The piston rods of a small air actuator, 7.9 mm in diameter and anodised, must slide without ever touching the 8.2 mm metal bores behind their guides. Design that guide: it sits in a 10.0 mm aluminium bore, 3.5 mm deep, and the same piece serves at both ends of the stack, 1,600 a year. Once all is built, the parts in front of the two seats leave it 0.3 mm to slip out at one end and 1.5 mm at the other. The rod moves only 0.5 mm, but millions of times, lightly loaded sideways, in grease at up to 120 °C. In one of the two places a rod is pushed in with an O-ring already on it, about 8.6 mm across before it is squeezed.

Short, endless strokes under a light side load suit PTFE, carbon filled against wear. The rings are turned from rod.

The outside is 10.08 mm, so the guide stays in its 10.0 bore by its own press fit while the actuator is put together. That grip will not last: from 20 to 120 °C the PTFE grows about 0.1 mm across and its bore only 0.02, the squeezed ring creeps, and cold again it can be 0.08 mm loose. The parts in front of the seats then keep it in, with at least 2.0 of its 3.5 mm still seated. Pressing it in closes the hole by about as much, so it is made 8.08 and ends near 8.0. The rod then has about 0.05 mm of play all round, against 0.15 in the metal bores behind, and always meets plastic first. A loose ring lets the rod shift no further: its 1.0 mm wall still leaves (10.0 − 7.9) / 2 − 1.0 = 0.05 mm. But its hole shrinks too, to about 9.92 − 2 × 1.0 = 7.92 mm, only 0.01 clear of the rod all round, so it may drag when cold. That is still to be tried, after a spell at 120 °C; if it drags, a hole turned 0.05 mm wider frees the rod and still keeps it off the metal.

The wall is 1.0 mm, thick enough to turn cleanly in so soft a material. The length fills the 3.5 mm seat.

One end has a small outside chamfer, to start the press. The other has a 20° cone in the bore, 0.8 deep and opening to 8.66 mm. Pressing the guide in closes that to about 8.58, within 0.02 of the free O-ring, so the ring meets the mouth only with its rounded side and is eased in and not cut.

The model, in OpenSCAD:

```openscad
// Guide. One at each end of the stack carries a piston rod; pressing it in closes its bore to size.

$fn = 96;

// broken edges; lead-ins that O-rings pass
BREAK = 0.3;
LEAD_IN = 0.8;
LEAD_ANGLE = 20;
TIGHT = 0.08;    // oversize before pressing, outside and in the bore
BUSH_D = 10;
GUIDE_L = 3.5;
ROD_D = 8;
FLARE = 2 * LEAD_IN * tan(LEAD_ANGLE);


// Revolves a half section, given as [diameter, z].
module turned(points) {
    rotate_extrude()
        polygon([for (p = points) [p[0] / 2, p[1]]]);
}


module guide() {
    outer = BUSH_D + TIGHT;
    bore = ROD_D + TIGHT;

    turned([
        [bore + FLARE, 0],
        [outer, 0],
        [outer, GUIDE_L - BREAK],
        [outer - 2 * BREAK, GUIDE_L],
        [bore, GUIDE_L],
        [bore, LEAD_IN]
    ]);
}


guide();
```
